This is the central body of a small air cylinder, joining rod guide, tube and front air port. 10,000 a year. Distances run back from its front face, on the rod's axis.

- Rod guide: male M6 x 0.5 from 1.35 to 4.4, pilot 6.06 x 0.6, end at 5.7; its hexagon seats on the front face.
- Rod seal: 1.6 long from 5.7, in a 5.0 bore, lips rearward.
- Rod: 1.96, with air passing round it.
- Port screw: M3, axis at 9.5, reaching 2.5 into a flat 4 from the axis; washer 4.8 across.
- Tube: bore 4.00, mouth at 12; its lip folds in to 3.6 over 0.6.
- O-ring 3 x 0.6 seals the tube.
- Piston washer, 3.5 across, must stop at 16.25 with 80 N.
- Side load 15 N, 26 behind the tube's mouth.
- Damp wiping; proof 1.2 MPa; row pitch 12.

Everything meets in this piece, so its bores and spigot must share one axis. I turn it from 8 mm square brass bar, which brings the port's flat with it, then mill the port. Nickel plating covers the damp wiping.

The front is bored in steps: a 6.1 mm seat for the pilot, the M6 thread, then the 5 mm seal pocket, 7.5 mm deep. That gives the 1.6 mm seal 1.8 mm of room. A 2.4 mm passage leaves 0.22 mm round the rod for air.

The spigot is 4.01 mm, a press fit in the tube, and its end at 16.25 mm is the piston's stop. Its mouth is countersunk to 2.8 mm so that air reaches the seated piston. The O-ring groove has a 3.1 mm floor, which squeezes the cord by a quarter and leaves a 0.35 mm wall.

The lip's groove makes a neck of 3.6 by 2.4 mm. The side load bends it at 15 × 26 / 3.7 = 106 MPa, and the section under the O-ring groove at most at 15 × 23.5 / 1.87 = 188 MPa, against a yield of about 310.

The model, in build123d:

```python
"""Front cover. Origin in the front face. The spigot carries the tube."""

import math
from build123d import *

BORE = 4
EDGE = 0.1  # broken edges
SEAT_CHAMFER = 0.15  # at a bore's mouth, clears the corner radius of what seats there
PILOT_D = 6.1
GLAND_D, GLAND_PITCH, GLAND_THREAD_END = 6, 0.5, 4.4  # the rod guide's thread, M6 x 0.5, about six turns
BLOCK_W, BLOCK_L, BLOCK_CORNER_D = 8, 12, 10
BLOCK_CHAMFER = 0.2
PILOT_SEAT_DEPTH = 0.9
GLAND_TAP_DEPTH = GLAND_THREAD_END + 1.5 * GLAND_PITCH
GLAND_CORE_DEPTH = GLAND_TAP_DEPTH + 1.5 * GLAND_PITCH
POCKET_D, POCKET_DEPTH, POCKET_LEAD = 5, 7.5, 0.35  # for the rod seal
PASSAGE_D = 2.4  # air passes between this and the rod
PORT_AT = 9.5
PORT_D, PORT_PITCH, PORT_TAP_DEPTH, PORT_DRILL_DEPTH = 3, 0.5, 3.25, 4  # M3
SPIGOT_L = 4.25  # its end stops the piston
SPIGOT_PRESS = 0.01  # on the diameter, +-0.01: holds the tube square, and within its elastic range
SPIGOT_LEAD = 0.3
SPIGOT_MOUTH_D = 2.8  # countersunk, so that air gets at the seated piston
CRIMP_D, CRIMP_L, CRIMP_FLANK, CRIMP_ROOT_R = 3.6, 0.6, 0.3, 0.15  # groove for the tube's lip
GASKET_GROOVE_D, GASKET_GROOVE_AT, GASKET_GROOVE_W = 3.1, 2.5, 0.9  # squeezes it by a quarter, the thinnest cord by an eighth


def section(outline):
    """The half section between an outline and the axis."""
    with BuildSketch(mode=Mode.PRIVATE) as half:
        with BuildLine():
            Polyline((outline[0][0], 0), *outline, *([(outline[-1][0], 0)] if outline[-1][1] else []), close=True)
        make_face()
    return half.sketch


def rim(builder, x, d):
    """The circular edge of diameter d at x."""
    circles = builder.edges().filter_by(GeomType.CIRCLE)
    return circles.filter_by(lambda edge: math.isclose(edge.radius, d / 2) and math.isclose(edge.arc_center.X, x, abs_tol=1e-6))


corner, spigot, end = BLOCK_CORNER_D / 2, (BORE + SPIGOT_PRESS) / 2, BLOCK_L + SPIGOT_L
core = (GLAND_D - GLAND_PITCH) / 2
with BuildPart() as cover:
    revolve(section([
        (0, corner - BLOCK_CHAMFER), (BLOCK_CHAMFER, corner),
        (BLOCK_L - BLOCK_CHAMFER, corner), (BLOCK_L, corner - BLOCK_CHAMFER),
        (BLOCK_L, CRIMP_D / 2), (BLOCK_L + CRIMP_L, CRIMP_D / 2), (BLOCK_L + CRIMP_L + CRIMP_FLANK, spigot),
        (end - SPIGOT_LEAD, spigot), (end, spigot - SPIGOT_LEAD / 2),
    ]), Axis.X)
    fillet(rim(cover, BLOCK_L, CRIMP_D), CRIMP_ROOT_R)
    # Four flats
    with BuildSketch(Plane.YZ):
        Rectangle(BLOCK_W, BLOCK_W)
    extrude(amount=end, mode=Mode.INTERSECT)
    # O-ring groove
    with BuildSketch():
        with Locations((BLOCK_L + GASKET_GROOVE_AT, GASKET_GROOVE_D / 2)):
            Rectangle(GASKET_GROOVE_W, BORE, align=Align.MIN)
    revolve(axis=Axis.X, mode=Mode.SUBTRACT)
    # Pilot seat, retainer thread, seal pocket and air passage
    revolve(section([
        (0, PILOT_D / 2 + SEAT_CHAMFER), (SEAT_CHAMFER, PILOT_D / 2), (PILOT_SEAT_DEPTH, PILOT_D / 2),
        (PILOT_SEAT_DEPTH, GLAND_D / 2), (GLAND_TAP_DEPTH, GLAND_D / 2),
        (GLAND_TAP_DEPTH, core), (GLAND_CORE_DEPTH, core),
        (GLAND_CORE_DEPTH + POCKET_LEAD, POCKET_D / 2), (POCKET_DEPTH, POCKET_D / 2),
        (POCKET_DEPTH, PASSAGE_D / 2),
        (end - (SPIGOT_MOUTH_D - PASSAGE_D) / 2, PASSAGE_D / 2), (end, SPIGOT_MOUTH_D / 2),
    ]), Axis.X, mode=Mode.SUBTRACT)
    # Port
    with Locations((PORT_AT, 0, BLOCK_W / 2)):
        CounterSinkHole(PORT_D / 2, PORT_D / 2 + EDGE, PORT_TAP_DEPTH, 90)
        Hole((PORT_D - PORT_PITCH) / 2, PORT_DRILL_DEPTH)

result = cover.part
```
